An 18.5 kW blower motor runs inside a closed steel tube at the back of a furnace and must be kept cool. This part holds the cooling water round that tube. Distances run forward from the front face of the tube's rear flange.
- The tube is 456 outside; its flange is 540 across, with twelve M12 holes tapped through it on a 510 circle.
- In front stands a dished wall, bulging rearward. Its outer surface is a sphere of radius 1252, centred on the axis 1423.6 ahead.
- Water enters at the bottom, 150 ahead, and leaves at the top, 50 ahead, through couplings with spigots 30 in diameter.
- Water at 3 bar; tube, flange and wall are 304L and are welded.
- Pipe fittings above and below begin at radius 387.
- 12 a year.

This is a short water jacket, so I roll it from 4 mm 304L plate and weld one seam. Twelve a year would not pay for anything formed on a tool.

With an inside radius of 241 it leaves a 13 mm water gap round the tube, and at 490 outside it stays well within the fittings. The flange's tapped holes come nearer: their edges are at radius 249, 4 mm outside the jacket, so the weld to the flange is a fillet with 3 mm legs, which keeps off the threads. At 3 bar the hoop stress is 0.3 × 241 / 4 = 18 MPa, so 4 mm is set by welding rather than by strength.

The sphere meets radius 241 at 195 mm from the flange, and that is the length. The front edge can be cut square: across the wall's thickness the dish falls away by only 0.8 mm, which the weld fills. Two 30 mm holes take the couplings. Low inlet and high outlet let the air escape, and they are bored after rolling so that they stay round.

CAD program (CadQuery, mm):

```python
"""Well jacket."""

import math
import cadquery as cq

BORE_R = 610
WALL = 8
WATER_GAP = 20
JACKET_T = 4
JACKET_IN = WALL + WATER_GAP
SHELL_END = 1500
CROWN, KNUCKLE, SKIRT = 1220, 122, 50  # torispherical heads
BOSS_D = 30
WELL_END = 1990
WELL_JACKET_R = 245

CROWN_CENTRE = SKIRT - math.sqrt((CROWN - KNUCKLE) ** 2 - (BORE_R - KNUCKLE) ** 2)


def radial(angle, y):
    """A workplane on the axis whose z points outward; angles run from +x over the top."""
    return cq.Workplane("XY", origin=(0, y, 0)).transformed(rotate=(0, 90 - angle, 0))


WELL_WATER = ((270, WELL_END - 150), (90, WELL_END - 50))
WELL_JACKET_Y = SHELL_END + CROWN_CENTRE + math.sqrt((CROWN + JACKET_IN + JACKET_T) ** 2 - (WELL_JACKET_R - JACKET_T) ** 2)

jacket = (
    cq.Workplane("XZ")
    .circle(WELL_JACKET_R)
    .circle(WELL_JACKET_R - JACKET_T)
    .extrude(WELL_END - WELL_JACKET_Y)
)
for angle, y in WELL_WATER:
    jacket = jacket.cut(radial(angle, y - WELL_END).circle(BOSS_D / 2).extrude(WELL_JACKET_R + 15))

result = jacket
```
